Inside a small servo, a circuit board has to be kept against its ribs without rattling. This part goes between the board's underside and the cover.

- The cover has a rib 6.2 long and 1.1 wide, whose top lies 1.4 mm below the board. Moulding errors change that gap a little.
- Measured from the rib's centre, solder joints are centred 2.5 mm away across the rib and 5.3 mm away along it. Stay off them.
- It must insulate, and stay on the board while the board is handled.
- 200,000 a year.

A gap that varies calls for something soft, so I use self-adhesive foam, die cut from sheet. It insulates, and sticks to the board before assembly.

It is 2 mm thick in a 1.4 mm gap. The 0.6 mm squeeze is 30%, which keeps pressing when the gap opens slightly and doesn't bend the board when it closes. At 3.2 x 7.2 mm it overlaps the rib on every side, so it needn't be placed exactly, and its edge stays 0.9 mm from the centres of the nearest solder joints. Corners of 0.8 radius are less likely to peel.

The model, in CadQuery:

```python
"""Pad. Foam that holds the board against its ribs"""

import cadquery as cq

PAD_L = 3.2
PAD_W = 7.2
PAD_R = 0.8
PAD_T = 2

result = (
    cq.Workplane("XY")
    .rect(PAD_L, PAD_W)
    .extrude(PAD_T)
    .edges("|Z")
    .fillet(PAD_R)
)
```
